This part carries a small shaft on the nose of a welding spindle. Distances run forward from the spindle flange's face.

The flange has a register 49.97 mm across and 46 long. A flat on it, 14 wide and 2 deep, is centred at 34 mm. A retaining screw and its 44 mm washer stand out in front of the register, to 63.5 mm. Four M8 threads on a 108 mm circle in the flange must stay free, so keep within 100 mm diameter.

The work has a pilot 20 mm across and 10 long, behind a 30 mm shoulder that must bear at 80 mm. A tailstock presses it home with 750 N, and friction alone turns it, with under 2 N m. Fixtures may add 200 N sideways. Welding current up to 200 A leaves through this part. The work is hot when it is taken out and must not stick. It has to be exchangeable without disturbing the spindle. Quantity: 24 a year.

Concentricity comes first, so this is a turned part in C45, with the 50 mm register bore and the work's seat bored in one chucking. The register has 0.03 mm of play. The pocket is 64 mm deep, which clears the retaining screw by 0.5.

A long close seat would grip a hot or tilted pilot. Mine is a land only 1.5 mm long at 20.15 mm, behind a 2.5 mm lead-in cone, and the bore behind it opens to 24. The shoulder squares the work against the front face, which also passes the current.

The body is 90 mm across, which leaves the flange's M8 threads free, and tapers to 44 at the front. One radial M10 screw bears on the register's flat and locks the holder. The wall there is 20 mm. A 22 mm counterbore, 7 deep, sinks the screw below the surface and leaves 13 mm of thread.

The part in build123d (millimetres):

```python
"""Holder, turned about X. Forward is +X, and the spindle flange's face lies at x = -102; the locking screw enters from -Y."""

from build123d import *

FRONT = (0, -1, 0)
HOLDER, HOLDER_FACE, HOLDER_LOCK = 90, -22, -68
WORK_PILOT = 20
SEAT_PLAY, SEAT_LAND, SEAT_RELIEF = 0.15, 1.5, 24  # a hot or cocked pilot can't jam in so short a seat
FLANGE_XS = (-118, -102, -56)
REGISTER = 50
WORK_LEAD_IN = 2.5


def face_at(point, way):
    """A plane at a point whose normal is way."""
    return Plane(origin=point, z_dir=way)


def holes(points, way, d, depth, lead_in=0):
    """Holes into a face that looks along way."""
    with Locations(*[face_at(p, way) for p in points]):
        Cylinder(d / 2, depth, align=(Align.CENTER, Align.CENTER, Align.MAX), mode=Mode.SUBTRACT)
        if lead_in:
            Cone(d / 2, d / 2 + lead_in, lead_in, align=(Align.CENTER, Align.CENTER, Align.MAX), mode=Mode.SUBTRACT)


def turned(*outline):
    """A body of revolution about X from (x, diameter) corners."""
    with BuildSketch() as half:
        Polygon(*[(x, d / 2) for x, d in outline], align=None)
    revolve(half.sketch, Axis.X)


back, seat, floor, land = FLANGE_XS[1], WORK_PILOT + SEAT_PLAY, FLANGE_XS[2] + 18, HOLDER_FACE - WORK_LEAD_IN - SEAT_LAND
with BuildPart() as holder:
    turned((back, REGISTER + 2), (back, HOLDER - 2), (back + 1, HOLDER), (HOLDER_FACE - 12, HOLDER), (HOLDER_FACE - 10, HOLDER - 4), (HOLDER_FACE, 44),
           (HOLDER_FACE, seat + 2 * WORK_LEAD_IN), (HOLDER_FACE - WORK_LEAD_IN, seat), (land, seat), (land - 2, SEAT_RELIEF), (floor, SEAT_RELIEF),
           (floor, REGISTER), (back + 1, REGISTER))
    holes([(HOLDER_LOCK, -HOLDER / 2, 0)], FRONT, 10, (HOLDER - REGISTER) / 2 + 2)
    holes([(HOLDER_LOCK, -HOLDER / 2, 0)], FRONT, 22, 7)

result = holder.part
```
